A drag chain lies on top of a gantry's bridge and brings cables to the moving carriage. Design the bracket that holds the chain's moving end.

The datum is the midpoint between two M4 threads, 24 mm apart, in the front face of the carriage's vertical plate. That plate ends 23 mm above the datum. The chain's end rests on a level surface 126 mm above the datum. Its centre is 99 mm behind the plate's face, and it has two M3 screws, 7 mm either side of that centre in the front-to-back direction. The chain is 36 mm wide.

In front of the plate there is only 7 mm before the back of a motor, and the mounting screws' heads need 2.2 mm of it. Chain and cables weigh on the end with about 5 N. The carriage runs at 300 mm/s. Sixty a year.

The bracket has to rise in front of the plate and then reach back over it, so one bend makes the whole shape. Sheet of 4 mm plus the 2.2 mm heads takes 6.2 mm of the 7 mm in front of the motor.

The strip is 42 mm wide. Its upper leg reaches 121 mm back, past the chain's rear edge at 117 mm, so the chain end is fully supported. Under 5 N the end sags by about 0.2 mm, counting the bending of both legs.

The two M3 holes are tapped straight into the 4 mm sheet, which gives eight threads and needs no loose nuts. In 304 stainless it needs no coating that could fill these threads. It is laser-cut, bent once with a 4 mm inside radius and tumbled.

The part in build123d (millimetres):

```python
"""Chain mast."""

from functools import cache
from build123d import *

BACK = (0, 1, 0)
FRONT = (0, -1, 0)
UP = (0, 0, 1)
DOWN = (0, 0, -1)


def row(count, pitch):
    """Evenly spaced places about zero."""
    return [(k - (count - 1) / 2) * pitch for k in range(count)]


PITCH = {2: 0.4, 3: 0.5, 4: 0.7, 5: 0.8, 8: 1.25, 12: 1.75}
CLEAR = {2: 2.4, 3: 3.4, 4: 4.5, 5: 5.5}
BRIDGE_Z = 1152
COVER_H = 64
COVER_TOP = BRIDGE_Z + COVER_H
BACK_Y = 278
LINK_H = 19
LINK_W = 36
CHAIN_SHOE = 1
CHAIN_HOLES = [(15, -7), (15, 7)]
CHAIN_LIFT = LINK_H / 2 + CHAIN_SHOE
X_CHAIN = Pos(-220, 377, COVER_TOP + CHAIN_LIFT)
X_BEND = 42
MAST_W, MAST_T, MAST_Z, MAST_HOLES = 42, 4, 1174, row(2, 24)
ON_END = (Align.CENTER, Align.CENTER, Align.MIN)
CUT = Mode.SUBTRACT


def slab(xs, ys, zs, mode=Mode.ADD):
    """A box; each size is (from, to), or a length that is centred."""
    spans = [s if isinstance(s, tuple) else (-s / 2, s / 2) for s in (xs, ys, zs)]
    with Locations(tuple((a + b) / 2 for a, b in spans)):
        Box(*(abs(b - a) for a, b in spans), mode=mode)


def boss(feet, way, d, length, mode=Mode.ADD):
    with Locations(*[Plane(p, z_dir=way) for p in feet]):
        Cylinder(d / 2, length, align=ON_END, mode=mode)


def drill(mouths, way, d, depth):
    boss(mouths, way, d, depth, CUT)


def tap(mouths, way, m, depth, through=False):
    drill(mouths, way, m, depth)
    if not through:
        drill(mouths, way, round(m - PITCH[m], 1), depth + 2 * PITCH[m])


def flange(root, out, toward, length, height, t, ears=0):
    """A square bend of inside radius t and its leg. root: middle of the sheet's edge on the inner face; height: outside."""
    along = Vector(out).cross(Vector(toward))
    with BuildSketch(Plane(root, x_dir=out, z_dir=along)) as section:
        with Locations((0, t)):
            Circle(2 * t)
            Circle(t, mode=CUT)
            Rectangle(2 * t, 2 * t, align=(Align.MIN, Align.MAX), mode=Mode.INTERSECT)
        with Locations((t, t)):
            Rectangle(t, height - 2 * t, align=Align.MIN)
    extrude(section.sketch, length / 2, both=True)
    if ears:  # the leg is wider than the bend, to close a corner
        with BuildSketch(Plane(root, x_dir=out, z_dir=along)) as leg:
            with Locations((t, 2 * t)):
                Rectangle(t, height - 3 * t, align=Align.MIN)
        extrude(leg.sketch, length / 2 + ears, both=True)


@cache
def make_chain_mast():
    """Origin: between its two screws, on the back plate."""
    t, top, chain_y = MAST_T, COVER_TOP + 2 * X_BEND - MAST_Z, X_CHAIN.position.Y - BACK_Y
    with BuildPart() as p:
        slab(MAST_W, (-t, 0), (-8, top - 2 * t))
        flange((0, 0, top - 2 * t), UP, BACK, MAST_W, chain_y + LINK_W / 2 + 2 * t, t)
        drill([(x, 0, 0) for x in MAST_HOLES], FRONT, CLEAR[4], t)
        tap([(0, chain_y + y, top) for _, y in CHAIN_HOLES], DOWN, 3, t, True)
    return p.part


result = make_chain_mast()
```
